Each jaw of a log grapple turns on two short pins, and each pin runs in a boss carried by the frame's side plate. All four bosses are alike: 2,400 a year.

Distances are from the side plate's outer face.

- Side plate: 8 mm thick, with a 56 mm round hole for the boss.
- Pin: 30 mm, in two wrapped bronze bushes, each 30 mm inside, 34 mm outside and 30 mm long. Grease arrives from the pin between them.
- Jaw: its nearest face is 7 mm outward. It may rub on the boss but not on the frame.
- Jaw ear: 59 mm inward.
- Radial load: about 66 kN in a normal grip, up to 145 kN with one jaw jammed.
- Exposed to mud and bark.

The bushes need length more than anything: at 145 kN two of them see 145,000 / (30 x 60) = 81 MPa at rest, and a shorter pair would see more. The boss therefore uses nearly all the room: 57 mm inward and 5.5 mm outward, 62.5 mm in all. That leaves 2 mm to the ear, 1.5 mm to the jaw's face, and a gap between the bushes for grease.

Its body is 55.6 mm, to drop into the 56 mm hole. A 70 mm collar stops it against the outer face, which sets its depth for welding and gives the jaw a broad ring to rub on. The wall round the bushes is 10.8 mm.

S355 is enough and welds readily. Hollow bar saves the drilling, but nearly half of it still goes to chips, as the body is turned down from the collar's 70 mm: the boss keeps 103 of the 196 cm3 in a 62.5 mm length with a 30 mm bore. The 34 mm seat is left small and reamed in line with the opposite boss after welding. Chamfers of 1 mm lead the bushes in from both ends.

The model, in CadQuery:

```python
"""Pivot boss."""

import cadquery as cq

CUT_PLAY = 0.4  # of a piece in the laser-cut hole that it is welded into
PIN_SEAT = 34
BOSS_D, BOSS_COLLAR, BOSS_IN, BOSS_OUT = 56, 70, 57, 5.5  # a jaw has 3 of end play over the collars

result = (
    cq.Workplane("XY")
    .circle((BOSS_D - CUT_PLAY) / 2)
    .extrude(-BOSS_IN)
    .faces(">Z")
    .workplane()
    .circle(BOSS_COLLAR / 2)
    .extrude(BOSS_OUT)
    .faces(">Z")
    .workplane()
    .hole(PIN_SEAT)
    .faces("<Z")
    .edges()
    .chamfer(1)
    .faces(">Z")
    .edges(cq.selectors.RadiusNthSelector(1))
    .chamfer(2)
    .faces(">Z")
    .edges(cq.selectors.RadiusNthSelector(0))
    .chamfer(1)
)
```
